- Fixed foot of a six-axis robot. Datum: axis 1 and the mounting face.
- Deck below: M20 at (±215, ±160) and (±155, ±198); 12 mm dowels at (200, 205) and (-200, -205).
- Reducer output face at level 105: pilot 250, twelve M16 on a 190 circle from 15°, 10 mm pin at (95, 0). Its 300 mm case turns above level 115, and its 340 mm flange at levels 207 to 232; the turret's skirt, radius 235, turns above 235, and its stop dog, at radius 205 to 234, above 204.
- Harness: from a 230 x 186 mm connector plate at x = -380, middle at level 99, to a tube of 72 mm seat on axis 1. Grease enters the reducer from below. Two M6 at (0, ±51) under the floor hold the harness's clamp.
- Earth screw M6 at (-352, 88), level 200. A plate in a 5 mm notch at y = 76, on top of a stop lug, sets axis 1's zero.
- Stop lever, pivot at (-335, 0), underside at 202: to be stopped 22° either side. The turret presses it with up to 21 kN.
- Peak moments: 7.8 kN m tilting, 4.9 turning. The inside holds air at up to 0.3 bar.
- 60 a year.

Drum, connector box, foot and stop lugs in one airtight piece make a casting. Grey iron is stiff and seals well, and sand moulds suit 60 a year.

The drum is about 175 mm in inside radius, 5 mm clear of the turning flange, with walls of 13 to 18 mm. Tilting stresses it with only 7.8 kN m / (π x 184² x 15) = 5 MPa, so stiffness and sound casting set the wall. It ends at level 225, 10 mm under the skirt.

A floor across the drum carries the reducer, 25 mm thick under its screws, which go in from below and see at most 4 x 7,800 / (12 x 0.19) = 14 kN each. It is faced to 310 mm across, which leaves 5 mm under the reducer's turning case. Faced only to 270, it would leave the case 2 mm above a raw rim, which a sand casting's tolerance can use up. A shallow sump in it spreads the grease, and an O-ring groove seals round it. A cored passage under the floor takes the harness from the box to the axis.

Two lugs on the box's roof catch the lever. Two holes in that roof would spoil the seal: the lever's M12 is drilled 27 mm deep through 18 mm of boss and roof, and the earth screw's M6 leaves 1 mm, which the drill's point breaks. Both screws are therefore set in thread sealant. So are the connector plate's eight M5: behind their holes the drill's point leaves only 0.3 mm of the 14 mm wall, which the casting's tolerance can use up. Machining is from below, above and the connector face.

CAD program (CadQuery, mm):

```python
"""Base."""

import math
import cadquery as cq

STOCK = 3
LEAD = 0.5
DRAFT = 1.5
MARK_WIDE = 5
MARK_DEEP = 3
GLAND_WIDE = 4
GLAND_DEEP = 2.4
PITCH = {3: 0.5, 4: 0.7, 5: 0.8, 6: 1, 8: 1.25, 10: 1.5, 12: 1.75, 16: 2, 20: 2.5}
TAP_DRILL = {3: 2.5, 4: 3.3, 5: 4.2, 6: 5, 8: 6.8, 10: 8.5, 12: 10.2, 16: 14, 20: 17.5}
CLEAR = {3: 3.4, 4: 4.5, 5: 5.5, 6: 6.6, 8: 9, 10: 11, 12: 13.5, 16: 17.5, 20: 22}


def corners(du, dv, at=(0, 0)):
    return [(at[0] + u * du, at[1] + v * dv) for u, v in ((-1, -1), (1, -1), (1, 1), (-1, 1))]


def span(u0, v0, u1, v1):
    return [(u0, v0), (u1, v0), (u1, v1), (u0, v1)]


def inset(outline, by):
    """An anticlockwise outline, drawn in all round."""
    out = []
    for a, b, c in zip(outline[-1:] + outline, outline, outline[1:] + outline[:1]):
        m, n = (cq.Vector(p[1] - q[1], q[0] - p[0], 0).normalized() for p, q in ((a, b), (b, c)))
        shift = (m + n) * (by / (1 + m.dot(n)))
        out.append((b[0] + shift.x, b[1] + shift.y))
    return out


def figure(spots, r=0):
    """A sketch through spots; a spot's third number is its corner radius."""
    sketch = cq.Sketch().polygon([spot[:2] for spot in [*spots, spots[0]]])
    for spot in spots:
        if radius := spot[2] if len(spot) > 2 else r:
            corner = cq.selectors.NearestToPointSelector((spot[0], spot[1], 0))
            sketch = sketch.vertices(corner).fillet(radius).reset()
    return sketch


def slab(plane, start, end, outline, r):
    """Extrudes an outline from start to end."""
    return cq.Workplane(plane).workplane(offset=start).placeSketch(figure(outline, r)).extrude(end - start)


def drafted(start, end, outline, r, draft):
    """An upright slab that narrows toward end."""
    high = end - start
    slim = inset(outline, high * math.tan(math.radians(draft)))
    far = figure(slim, r).moved(cq.Location((0, 0, high)))
    return cq.Workplane("XY", origin=(0, 0, start)).placeSketch(figure(outline, r), far).loft(ruled=True)


def turned(section, at=(0, 0)):
    """Revolves a section of (radius, level) or (radius, level, corner radius) about the upright axis through at."""
    return cq.Workplane("XZ", origin=(at[0], at[1], 0)).placeSketch(figure(section)).revolve()


def holes(plane, level, spots, d, depth):
    """Round cuts from level; a negative depth goes against the plane's normal."""
    return cq.Workplane(plane).workplane(offset=level).pushPoints(spots).circle(d / 2).extrude(depth)


def tapped(plane, level, spots, size, depth):
    drilled = depth + math.copysign(3 * PITCH[size], depth)
    return holes(plane, level, spots, size, depth).union(holes(plane, level, spots, TAP_DRILL[size], drilled))


# The reducer's output flange
OUTPUT_D = 250
OUTPUT_SCREWS = (190, 12, 16)  # circle, count, size
OUTPUT_DOWEL = (10, 24)  # diameter, length

FOOT_HIGH, FOOT_SPOTS = 30, corners(215, 160) + corners(155, 198)
FOOT_SIDE = [(-245, -230), (-122, -230), (-92, -204), (92, -204), (122, -230), (245, -230)]
DRUM_HIGH, DRUM_R, DRUM_INSIDE, BASE_FLOOR = 225, 194, 175, (80, 110)
BOX_BACK, BOX_HALF, BOX_HIGH = -380, 122, 197
DRUM_BOSS, DRUM_RIB_ANGLE = (-88, 172), 42
TURN_OUTPUT = 105  # level of reducer 1's output face
LEVER_AT = (-335, 0)
LEVER_LEVEL = 202
LEVER_LUG = (-272, 76)
PLATE_MIDDLE = 99
PLATE_SPOTS = [(y, PLATE_MIDDLE + z) for y in (-105, 0, 105) for z in (-83, 0, 83) if y or z]
TUBE_SEAT, SEAT_GLAND = 72, 130
SUMP, RISER_SCREWS = (116, 4), [(0, -51), (0, 51)]
SUMP_PORT = (53 * math.cos(math.radians(225)), 53 * math.sin(math.radians(225)))
BASE_EARTH, BASE_EARTH_LEVEL = (-352, 88), BOX_HIGH + 3
FOOT_DOWEL, FOOT_DOWELS = (12, 30), [(200, 205), (-200, -205)]

# Foot, drum and box
base = drafted(-STOCK, FOOT_HIGH, FOOT_SIDE + [(-x, -y) for x, y in FOOT_SIDE], 32, DRAFT)
base = base.union(turned([
    (0, 20), (DRUM_R + 8, 20), (DRUM_R + 8, FOOT_HIGH - 1), (DRUM_R, FOOT_HIGH + 5, 10),
    (DRUM_R - 6, DRUM_HIGH, 4), (0, DRUM_HIGH),
]))
base = base.union(drafted(-STOCK, BOX_HIGH, span(BOX_BACK - STOCK - 6, -BOX_HALF - 3, -100, BOX_HALF + 3), 12, DRAFT))

for side in (1, -1):
    boss = drafted(20, 172, corners(30, 24, (DRUM_BOSS[0], side * DRUM_BOSS[1])), 10, 2)
    rib = drafted(20, 198, span(170, -13, 218, 13), 5, 2).rotate((0, 0, 0), (0, 0, 1), side * DRUM_RIB_ANGLE)
    # lugs that stop the lever
    lug = drafted(BOX_HIGH - 5, DRUM_HIGH - 1, corners(27, 28, (LEVER_LUG[0], side * LEVER_LUG[1])), 8, 8)
    base = base.union(boss).union(rib).union(lug)

base = base.union(turned(
    [(0, BOX_HIGH - 5), (26, BOX_HIGH - 5), (24, LEVER_LEVEL + STOCK), (0, LEVER_LEVEL + STOCK)], LEVER_AT))
base = base.union(turned(
    [(0, BOX_HIGH - 5), (10, BOX_HIGH - 5), (9, BASE_EARTH_LEVEL + STOCK), (0, BASE_EARTH_LEVEL + STOCK)], BASE_EARTH))

# The cored room
low, high = BASE_FLOOR[0] - STOCK, BASE_FLOOR[1] + STOCK
room = (
    slab("YZ", BOX_BACK + 14, -150, span(-BOX_HALF + 13, 12, BOX_HALF - 13, BOX_HIGH - 13), 12)
    .cut(cq.Workplane("XY").circle(DRUM_R - 1).extrude(DRUM_HIGH))
    .union(slab("YZ", BOX_BACK - 40, BOX_BACK + 20, corners(95, 73, (0, PLATE_MIDDLE)), 10))
    .union(slab("YZ", -220, -140, span(-70, 16, 70, 68), 12))
    .union(turned([
        (0, -30), (DRUM_INSIDE + 3, -30), (DRUM_INSIDE + 3, low, 10), (TUBE_SEAT / 2 - 4, low),
        (TUBE_SEAT / 2 - 4, high), (DRUM_INSIDE, high, 10), (DRUM_INSIDE, DRUM_HIGH + 30), (0, DRUM_HIGH + 30),
    ]))
)
base = base.cut(room)

# The machined underside and back
base = base.intersect(
    cq.Workplane("XY").box(700, 600, 300, centered=(False, True, False)).translate((BOX_BACK, 0, 0)))

# The floor's two faces, the reducer's seat, the sump and the tube's seat
sump_floor = TURN_OUTPUT - SUMP[1]
base = base.cut(turned([
    (0, BASE_FLOOR[0] - STOCK - 1),
    (113, BASE_FLOOR[0] - STOCK - 1),
    (113, BASE_FLOOR[0]),
    (TUBE_SEAT / 2, BASE_FLOOR[0]),
    (TUBE_SEAT / 2, sump_floor - LEAD),
    (TUBE_SEAT / 2 + LEAD, sump_floor),
    (SUMP[0] / 2, sump_floor),
    (SUMP[0] / 2, TURN_OUTPUT),
    (OUTPUT_D / 2, TURN_OUTPUT),
    (OUTPUT_D / 2, BASE_FLOOR[1] - LEAD),
    (OUTPUT_D / 2 + LEAD, BASE_FLOOR[1]),
    (155, BASE_FLOOR[1]),  # reaches out past the reducer's case, which turns 5 mm above it
    (155, BASE_FLOOR[1] + STOCK + 1),
    (0, BASE_FLOOR[1] + STOCK + 1),
]))

# An M10 x 1 port for the grease fitting; its drill goes on into the sump
base = base.cut(holes("XY", BASE_FLOOR[0], [SUMP_PORT], 10, 11))
base = base.cut(holes("XY", BASE_FLOOR[0], [SUMP_PORT], 9, sump_floor - BASE_FLOOR[0] + 1))
base = base.cut(tapped("XY", BASE_FLOOR[0], RISER_SCREWS, 6, 11))

# An O-ring's groove, and the reducer's screws and dowel
base = base.cut(
    cq.Workplane("XY", origin=(0, 0, TURN_OUTPUT))
    .circle((SEAT_GLAND + GLAND_WIDE) / 2)
    .circle((SEAT_GLAND - GLAND_WIDE) / 2)
    .extrude(-GLAND_DEEP)
)
base = base.cut(
    cq.Workplane("XY", origin=(0, 0, TURN_OUTPUT))
    .polarArray(OUTPUT_SCREWS[0] / 2, 15, 360, OUTPUT_SCREWS[1])
    .circle(CLEAR[OUTPUT_SCREWS[2]] / 2)
    .extrude(BASE_FLOOR[0] - TURN_OUTPUT)
)
base = base.cut(holes("XY", TURN_OUTPUT, [(OUTPUT_SCREWS[0] / 2, 0)], OUTPUT_DOWEL[0], -(OUTPUT_DOWEL[1] / 2 + 2)))

# The foot's screws and dowels
base = base.cut(holes("XY", FOOT_HIGH + 1, FOOT_SPOTS, 36, -3))
base = base.cut(holes("XY", 0, FOOT_SPOTS, CLEAR[20], FOOT_HIGH + 1))
base = base.cut(holes("XY", 0, FOOT_DOWELS, FOOT_DOWEL[0], FOOT_DOWEL[1] / 2 + 2))

# The zero notch
notch = span(LEVER_LUG[0], LEVER_LUG[1] - MARK_WIDE / 2, LEVER_LUG[0] + 30, LEVER_LUG[1] + MARK_WIDE / 2)
base = base.cut(slab("XY", DRUM_HIGH - 1 - MARK_DEEP, DRUM_HIGH, notch, 2.1))

# The lever's and the earth's faces and screws
base = base.cut(holes("XY", LEVER_LEVEL, [LEVER_AT], 56, STOCK + 1))
base = base.cut(tapped("XY", LEVER_LEVEL, [LEVER_AT], 12, -22))  # opens into the box; its screw is set in thread sealant
base = base.cut(holes("XY", BASE_EARTH_LEVEL, [BASE_EARTH], 26, STOCK + 1))
base = base.cut(tapped("XY", BASE_EARTH_LEVEL, [BASE_EARTH], 6, -12))

# The back plate's screws
base = base.cut(tapped("YZ", BOX_BACK, PLATE_SPOTS, 5, 10))  # may open into the box; these screws too are set in thread sealant

result = base
```
